- The driven wheel of a toy gearbox with one stage.
- Shaft: 1.2 mm steel, knurled where this piece sits; pressed on at the factory.
- Pinion: acetal, 8 teeth, module 0.4, 20° pressure angle, profile shift +0.45, teeth 3.6 mm wide, 6.6 mm from the shaft's axis.
- The shaft has 0.1 mm of play in its seats, so the teeth must not bind when it moves toward the pinion.
- Housing: nothing may reach beyond 5.7 mm from the shaft's axis.
- Duty: up to 3,840 rpm and 0.2 mN m, without grease.
- Quantity: 200,000 a year.

With 6.6 mm centres and an 8-tooth pinion, 25 teeth follow, and the ratio is 3.1. A shift of −0.45 cancels the pinion's and keeps the centres. The tips measure 10.5 mm across, inside the housing's 11.4 mm.

To keep the mesh free when the shaft moves in its seats, I take 0.12 mm off the tooth thickness here, because the pinion's positive shift has already narrowed its tips.

The load at the teeth is 0.2 / 5 = 0.04 N, so a 1.5 mm disc is plenty. It would wobble on so short a seat, though, and a 3.2 mm hub extends the bore to 3.5 mm. The bore is 0.02 mm under the shaft and holds on the knurl.

This gear is moulded in acetal, like the pinion. Dry, that pair wears faster than acetal on nylon, but at 0.04 N it needs no grease.

The part in build123d (millimetres):

```python
"""Gear. P5: a thin disc with a hub on both sides; the factory presses it on its shaft."""

from math import acos, cos, pi, radians, sin, tan
from build123d import *

SLIP = 0.08  # the play of a bore where it only guides
STEEL_GRIP, STEEL_LAND = 0.02, 1.8  # a bore is this much under its knurled shaft, over this length where a thumb presses it on
MODULE = 0.4
GEAR_TEETH = 25
SHIFT, BACKLASH = 0.45, 0.12  # the backlash comes off the gear
GEAR_ADDENDUM = 1.05
TOOTH_DEPTH = 2.3
GEAR_FACE = 1.5
GEAR_HUB = (3.2, 3.5)
SHAFT_D = 1.2


def turned(profile, at=(0, 0)):
    """A round feature on an upright axis, from its (radius, z) corners."""
    with BuildPart() as feature:
        with BuildSketch(Plane.XZ):
            Polygon((0, profile[0][1]), *profile, (0, profile[-1][1]), align=None)
        revolve(axis=Axis.Z)
    return feature.part.translate((*at, 0))


def bore(d, z, lead=0.2, land=STEEL_LAND):
    """The hole for a knurled shaft, with a lead-in at its mouth z[0]. It grips over the land at its far end, or with no land all along."""
    tight, free, down = (d - STEEL_GRIP) / 2, (d + SLIP) / 2, 1 if z[1] > z[0] else -1
    if land is None:
        return turned([(tight + lead, z[0]), (tight, z[0] + down * lead), (tight, z[1])])
    step = z[1] - down * land
    return turned([(free + lead, z[0]), (free, z[0] + down * lead), (free, step - down * lead), (tight, step), (tight, z[1])])


def both(half):
    return -half, half


def toothed(teeth, shift, addendum, backlash=0.0):
    """A 20 degree involute wheel with a tooth on +x, and fully rounded roots under the base circle."""
    angle = radians(20)
    pitch = MODULE * teeth / 2
    base, tip = pitch * cos(angle), pitch + MODULE * (addendum + shift)
    root = tip - MODULE * TOOTH_DEPTH
    thick = (pi / 2 + 2 * shift * tan(angle) - backlash / MODULE) / teeth

    def spot(r, middle, side):
        roll = acos(min(base / r, 1))
        turn = middle + side * (thick + tan(angle) - angle - tan(roll) + roll)
        return r * cos(turn), r * sin(turn)

    radii = [base + (tip - base) * f for f in (0, 0.15, 0.4, 0.7, 1)]
    with BuildSketch() as wheel:
        with BuildLine():
            for k in range(teeth):
                middle, step = 2 * pi * k / teeth, 2 * pi / teeth
                for side in (-1, 1):
                    Spline([spot(r, middle, side) for r in radii])
                RadiusArc(spot(tip, middle, -1), spot(tip, middle, 1), -tip)
                ThreePointArc(spot(base, middle, 1), spot(root, middle + step / 2, 0), spot(base, middle + step, -1))
        make_face()
    return wheel.sketch


with BuildPart() as gear:
    extrude(toothed(GEAR_TEETH, -SHIFT, GEAR_ADDENDUM, BACKLASH), amount=GEAR_FACE / 2, both=True)
    Cylinder(GEAR_HUB[0] / 2, GEAR_HUB[1])
    add(bore(SHAFT_D, both(GEAR_HUB[1] / 2), land=None), mode=Mode.SUBTRACT)

result = gear.part
```
